Upper half of a small robot's drive gearbox. It guides the output shaft's upper part and sets the spacing of worm and wheel.

- Datum: shaft axis, heights from the top of the plate it stands on, +y forward.
- Shaft 2.0 diameter. Worm wheel: radius 10.5, hub top at 9.9.
- Motor axis at height 7.5, 12.5 to the shaft's left, turned 35° clockwise from +y. Front face 12.3 past the nearest point; nose 6.0 diameter, 1.6 long. Worm radius 3. Body 20 wide, 25 long, in a cradle on the plate that reaches 11.4 either side of the motor axis, 8.5 high, from 1.5 to 26.4 behind the face.
- Motor strap: underside at 15, two 2.2 screws 14.3 either side of the motor axis, 1.5 behind its face. It must clamp.
- A gear on the shaft starts at 12.7. A second gear, bore 4.6, height 12.7 to 19.0, idles at x −12; a belt pulls it with up to 3 N at 17.2.
- Plate screws, 2.2: (−17.5, −13), (17.5, −13), (17, 14), (−10, 34).
- Stalled wheel torque: 63 mN m. Greased inside.
- Yearly need: 200,000.

Worm spacing matters most here, so the case holds the motor by its nose. A notch 6.04 wide drops over the 6.0 nose and leaves 0.02 either side. It flares toward the plate for easy assembly. A stalled wheel pushes the worm away with 63/10 × tan 20° = 2.3 N, which the notch takes.

The box has 1.2 mm walls and a 1.3 mm roof. A boss under the roof makes the shaft's 2.2 bore 2.3 long and stays 0.3 above the wheel's hub.

The idling gear runs on a moulded post of 4.4 mm, ending 0.2 above the gear, with a pilot hole for the screw that retains it. Belt pull bends the post to 3 × 4.7 / 8.2 = 1.7 MPa, so it needs no steel pin.

Two bosses for the strap stop 0.2 short of its underside, so the screws pull it down on the motor. ABS, injection moulded, gives the box, post, bosses and flange in one shot.

The model, in FreeCAD:

```python
"""Gearbox case. Origin on the shaft's axis, 21.5 below the top of the plate."""

import FreeCAD as App
import Part
from FreeCAD import Vector
from math import cos, radians, sin, tan

CORE_DRAFT = 0.6
PLAY = 0.2
SHAFT_D = 2.0
RUN_D = SHAFT_D + PLAY
PILOT_D = 1.7
CLEAR_D = 2.4
BOSS_D = 4.4
PLATE_Z = 20.0
PLATE_TOP, CASE_TOP = PLATE_Z + 1.5, 34.0
GEARBOX_MOUNTS = [(-17.5, -13.0), (17.5, -13.0), (17.0, 14.0), (-10.0, 34.0)]
MODULE = 0.5
WHEEL_TEETH = 40
WORM_PITCH_R = 2.5
TAKEOFF_TEETH = 24
WORM_OFFSET, IDLER_X = MODULE * WHEEL_TEETH / 2 + WORM_PITCH_R, -MODULE * TAKEOFF_TEETH
MOTOR_SLANT = 35.0
MOTOR_FACE = 12.3
MOTOR_SIZE = (20.0, 15.0, 25.0)
WORM_Z = PLATE_TOP + MOTOR_SIZE[1] / 2
STRAP_Z, STRAP_BOSSES = PLATE_TOP + MOTOR_SIZE[1], [(-WORM_OFFSET + side * 14.3, 13.8) for side in (-1, 1)]
STRAP_GAP = 0.2
NOSE_D = 6.0
TAKEOFF_Z1 = 40.5
ORIGIN = [(0, 0)]
UP, DOWN = Vector(0, 0, 1), Vector(0, 0, -1)


def slant(shape):
    return shape.rotated(Vector(0, 0, 0), UP, -MOTOR_SLANT)


def outline(z, *points):
    """A closed outline at height z. Each (x, y, r) is a rounded corner."""
    corners = [Vector(x, y, z) for x, y, r in points]
    arcs = []
    for k, p in enumerate(corners):
        r = points[k][2]
        u = (corners[k - 1] - p).normalize()
        v = (corners[(k + 1) % len(corners)] - p).normalize()
        half = u.getAngle(v) / 2
        middle = (u + v).normalize()
        reach = r / tan(half)
        arcs.append((p + u * reach, p + middle * (r / sin(half) - r), p + v * reach))
    edges = []
    for k, arc in enumerate(arcs):
        edges.append(Part.Arc(*arc).toShape())
        edges.append(Part.LineSegment(arc[2], arcs[(k + 1) % len(arcs)][0]).toShape())
    return Part.Wire(edges)


def pins(at, d, z0, z1, draft=0.0):
    """Round bosses or holes, d across at z0, narrowing by the draft toward z1."""
    h = abs(z1 - z0)
    way = UP if z1 > z0 else DOWN
    if draft:
        return [Part.makeCone(d / 2, d / 2 - h * tan(radians(draft)), h, Vector(x, y, z0), way) for x, y in at]
    return [Part.makeCylinder(d / 2, h, Vector(x, y, z0), way) for x, y in at]


def pilots(at, z0, z1, d=PILOT_D):
    """Cored holes for thread-forming screws, with a lead-in, from z0 down to z1."""
    mouth, depth = d / 2 + 0.03, z0 - z1
    tip = mouth - depth * tan(radians(CORE_DRAFT))
    holes = []
    for x, y in at:
        holes.append(Part.makeCone(mouth + 0.25, mouth, 0.3, Vector(x, y, z0), DOWN))
        holes.append(Part.makeCone(mouth, tip, depth - 0.3, Vector(x, y, z0 - 0.3), DOWN))
    return holes


def bore(d, z0, z1, lead=0.25):
    """A bore on the axis, with a lead-in at both ends."""
    return [
        Part.makeCylinder(d / 2, z1 - z0, Vector(0, 0, z0)),
        Part.makeCone(d / 2 + lead, d / 2, lead, Vector(0, 0, z0), UP),
        Part.makeCone(d / 2 + lead, d / 2, lead, Vector(0, 0, z1), DOWN),
    ]


def make_plate(z0, z1):
    h = z1 - z0
    body = outline(z0, (-20.5, -13, 2), (20.5, -13, 2), (20.5, 31, 2), (-20.5, 31, 2))
    plate = Part.Face(body).extrude(Vector(0, 0, h))
    plate = plate.multiFuse(pins(ORIGIN, 42, z0, z1) + pins(GEARBOX_MOUNTS, 8, z0, z1)).removeSplitter()
    front = MOTOR_FACE - 0.1
    window = Part.makeBox(23.4, 60 - front, h + 2, Vector(-WORM_OFFSET - 11.7, front, z0 - 1))
    return plate.cut(slant(window))


def case_outline(z, inset=0.0):
    front = lambda x: (MOTOR_FACE - 0.1 - inset - x * sin(radians(MOTOR_SLANT))) / cos(radians(MOTOR_SLANT))
    left, right, rear = -18 + inset, 12.7 - inset, -12.7 + inset
    return outline(z, (left, rear, 10 - inset), (right, rear, 8 - inset), (right, front(right), 2.5 - inset), (left, front(left), 2 - inset))


def case_block(z0, z1, inset=0.0):
    """The case's outline from z0 up to z1; it narrows by the draft on the way."""
    narrowing = (z1 - z0) * tan(radians(CORE_DRAFT))
    return Part.makeLoft([case_outline(z0, inset), case_outline(z1, inset + narrowing)], True, True)


def strap_screws():
    turn = App.Rotation(UP, -MOTOR_SLANT)
    places = [turn.multVec(Vector(x, y, 0)) for x, y in STRAP_BOSSES]
    return [(p.x, p.y) for p in places]


def make_notch():
    r = NOSE_D / 2 + 0.02
    at = lambda x, z: Vector(-WORM_OFFSET + x, MOTOR_FACE - 2.5, z)
    sides = Part.makePolygon([at(-r, WORM_Z), at(-r - 0.4, PLATE_TOP), at(r + 0.4, PLATE_TOP), at(r, WORM_Z)])
    top = Part.Arc(at(r, WORM_Z), at(0, WORM_Z + r + 0.1), at(-r, WORM_Z)).toShape()
    return slant(Part.Face(Part.Wire(sides.Edges + [top])).extrude(Vector(0, 3, 0)))


def make_gearbox_case():
    idler, flange, roof = [(IDLER_X, 0)], PLATE_TOP + 1.2, CASE_TOP - 1.3
    case = make_plate(PLATE_TOP, flange).fuse(case_block(PLATE_TOP, CASE_TOP))
    bosses = pins(strap_screws(), BOSS_D + 0.3, PLATE_TOP + 0.5, STRAP_Z - STRAP_GAP, CORE_DRAFT)
    bosses += pins(idler, 4.4, CASE_TOP, TAKEOFF_Z1 + PLAY, 0.5)
    case = case.multiFuse(bosses).removeSplitter()
    case = case.cut(case_block(PLATE_TOP, roof, 1.2))
    # The notch closes on the motor's nose, and sets the worm's centre distance
    case = case.cut(make_notch())
    case = case.multiFuse(pins(ORIGIN, 5.2, roof, roof - 1)).removeSplitter()
    holes = bore(RUN_D, roof - 1, CASE_TOP)
    holes += pilots(strap_screws(), STRAP_Z - STRAP_GAP, STRAP_Z - 9)
    holes += pilots(idler, TAKEOFF_Z1 + PLAY, CASE_TOP - 0.1)
    holes += pins(GEARBOX_MOUNTS, CLEAR_D, PLATE_TOP, flange)
    return case.cut(holes).removeSplitter()


result = make_gearbox_case()
Part.show(result)
```
